- Purpose: dark front of a ball-shaped camera robot. It hides lamps, infrared emitters and a range sensor, yet lets their light through.
- Datum: the ball's centre, z up, nose toward -y. The outside is flush with its neighbours at radius 47.5 mm.
- Edges: cap above, at z 31.5 in front and 30.3 at the sides; shell below, at z -12.1 and +3.0; rear band at a plane through the centre, leaning 1 degree.
- Behind it: a face frame of radius 45.6, to which it is fixed. Round the camera the frame is flat, 43.2 from the centre and 29 across. Two notches in its lower edge, 1.7 wide and open below, lie at x ±22.8; their tops are at z -5.25.
- Camera: axis 22.4 degrees up; barrel 13.8 across, its front 44.9 from the centre. It must not be touched. Its clear pane is 16.8 across and 1 thick, with 14 kept open.
- Laser: pane 3.8 across, 1 thick, at z 4.2; 2.2 kept open.
- Pets bat it. 100,000 a year.

Smoke-tinted polycarbonate passes the lamps' light and infrared, and stands up to knocks. The piece covers just the front half of the ball, so it is moulded on a ball-shaped core and drawn straight forward, without slides. The wall is 1.8 mm, which leaves 0.1 mm for adhesive over the face frame.

Both panes sit flush in recesses 1 mm deep, with 0.1 mm of gap round them. The camera's rests on a ledge 1.5 mm wide at the sides. Recess and opening are both drawn straight forward through a slanted wall, so the ledge is 2.1 mm wide above and only 1.0 mm below. The wall is thickened inward there, to leave about 1 mm under the pane.

That ledge would meet the lens barrel. So a flat recess, 15 mm across, is cut behind it and leaves 0.35 mm of air. The ledge thins to some 0.65 mm there, which is its weak place.

Two tabs, 1.4 mm wide and 1.6 mm long, enter the frame's notches. The visor's lower edge cuts them off below, so that they are just 0.7 to 1.0 mm high at the tip. They place the visor sideways and keep it from rising, with 0.15 mm of play, but nothing keeps it from slipping down. So a jig must bear its lower edge, in line with the frame's, while the adhesive sets. Pushed up against the notches' tops, it would stand 0.15 mm too high and meet the cap.

CAD program (build123d, mm):

```python
"""Visor."""

import math
from functools import cache
from build123d import *

BALL_R = 47.5
WALL = 1.8
ROOM_R = BALL_R - WALL
LOWER_SEAM = ((0, -14.8), (15, -13.0), (30, -8.5), (45, -3.7), (60, 0.1), (75, 2.4), (90, 3.6), (120, 5.4), (150, 7.2), (180, 8.1))  # azimuth, elevation
UPPER_SEAM = ((0, 41.6), (15, 42.1), (30, 43.0), (45, 43.1), (60, 41.9), (75, 40.5), (90, 39.6), (120, 38.7), (150, 38.3), (180, 38.2))  # past 90
UPPER_SEAM_APEX = 24  # the upper seam's face is a flat cone about this height
SIDE_SEAM_LEAN = -1  # between visor and rear band
CAMERA_UP, CAMERA_WINDOW_D, CAMERA_CLEAR_D = 22.4, 17, 14
LASER_Z, LASER_WINDOW_D, LASER_CLEAR_D = 4.2, 4, 2.2
WINDOW_T = 1
LENS_ROOM, LENS_RELIEF_D = 0.35, 15  # before the lens barrel and round it
TAB_X, TAB_Z, TAB_W, TAB_L = 22.8, -6.1, 1.4, 1.6  # the visor's two locating tabs
LENS_TOP = 44.9
SIDES = (1, -1)


def toward(azimuth, elevation):
    a, e = math.radians(azimuth), math.radians(elevation)
    return Vector(math.sin(a) * math.cos(e), -math.cos(a) * math.cos(e), math.sin(e))


def facing(azimuth, elevation):
    """A plane through the ball's centre that looks outward, its x level."""
    return Plane((0, 0, 0), x_dir=toward(azimuth + 90, 0), z_dir=toward(azimuth, elevation))


CAMERA_PLANE = facing(0, CAMERA_UP)
FRONT = Plane.XZ  # its height counts forward
SIDE_SEAM = facing(0, SIDE_SEAM_LEAN)


@cache
def beyond(seam, side):
    """All that lies above (1) or below (-1) a seam, whose face is a cone about a point on the ball's axis."""
    apex = Vector(0, 0, UPPER_SEAM_APEX if seam == UPPER_SEAM else 0)
    stations = [*seam, *((-a, e) for a, e in seam[-2:0:-1])]
    steps = [a % 360 for a, _ in stations] + [360]
    rings = []
    for spread, level in ((2.6, 60), (2.6, None), (0.5, None), (0.5, 12)):
        points = [apex + (toward(a, e) * BALL_R - apex) * spread for a, e in stations]
        if level:
            points = [Vector(p.X, p.Y, apex.Z + side * level) for p in points]
        rings.append(Wire([Edge.make_spline(points, periodic=True, parameters=steps)]))
    return Solid.make_loft(rings, ruled=True)


def rounds(places, d):
    with BuildSketch() as outline:
        with Locations(*places):
            Circle(d / 2)
    return outline.sketch


def straight(outline, start, end, plane=Plane.XY, mode=Mode.ADD):
    """An outline drawn from one height to another without draft: short walls, pin holes and seats."""
    return extrude([plane.offset(start).location * face for face in outline.faces()], amount=abs(end - start), dir=plane.z_dir * (end - start), mode=mode)


def forward(outline, height, plane, mode=Mode.ADD):
    """An outline on a slanted plane, drawn through the wall along y, the way its mould opens."""
    return extrude([plane.offset(height).location * face for face in outline.faces()], amount=3, dir=(0, 1, 0), both=True, mode=mode)


def trim_to_band(side, back=0.0):
    """Keeps what lies between the two seams, before (1) or behind (-1) the seam at the sides."""
    split(bisect_by=SIDE_SEAM.offset(side * back), keep=Keep.TOP if side > 0 else Keep.BOTTOM)
    add(beyond(LOWER_SEAM, -1), mode=Mode.SUBTRACT)
    add(beyond(UPPER_SEAM, 1), mode=Mode.SUBTRACT)


def window(d, plane, at=(0, 0), depth=WINDOW_T):
    """A disc of the ball's skin."""
    with BuildPart() as disc:
        forward(rounds([at], d), math.sqrt(BALL_R ** 2 - d ** 2 / 4), plane)
        Sphere(BALL_R - depth, mode=Mode.SUBTRACT)
    return disc.part


def visor_tabs(grow=0.0):
    with BuildSketch() as outline:
        with Locations(*[(s * TAB_X, TAB_Z - 2 * grow) for s in SIDES]):
            Rectangle(TAB_W + 2 * grow, TAB_W + 6 * grow)
    return outline.sketch


@cache
def lens_relief():
    """A recess behind the camera window's ledge, which keeps the visor clear of the lens barrel."""
    with BuildPart() as relief:
        with BuildSketch(CAMERA_PLANE.offset(LENS_TOP + LENS_ROOM)):
            Circle(LENS_RELIEF_D / 2)
        extrude(amount=WALL, dir=(0, 1, 0))
    return relief.part


tab_y = math.sqrt(ROOM_R ** 2 - TAB_X ** 2 - TAB_Z ** 2)
with BuildPart() as visor:
    Sphere(BALL_R)
    Sphere(ROOM_R, mode=Mode.SUBTRACT)
    straight(visor_tabs(), tab_y + 0.8, tab_y - TAB_L, FRONT)
    trim_to_band(1)
    # Ledges and openings for the two windows; the wall is thicker under the larger one
    add(window(CAMERA_WINDOW_D + 3.6, CAMERA_PLANE, depth=2 * WINDOW_T + 0.05) & Sphere(BALL_R - WINDOW_T / 2, mode=Mode.PRIVATE))
    add(window(CAMERA_WINDOW_D, CAMERA_PLANE), mode=Mode.SUBTRACT)
    forward(rounds([(0, 0)], CAMERA_CLEAR_D), ROOM_R, CAMERA_PLANE, Mode.SUBTRACT)
    add(lens_relief(), mode=Mode.SUBTRACT)
    add(window(LASER_WINDOW_D, FRONT, (0, LASER_Z)), mode=Mode.SUBTRACT)
    straight(rounds([(0, LASER_Z)], LASER_CLEAR_D), ROOM_R - 2, BALL_R, FRONT, Mode.SUBTRACT)

result = visor.part
```
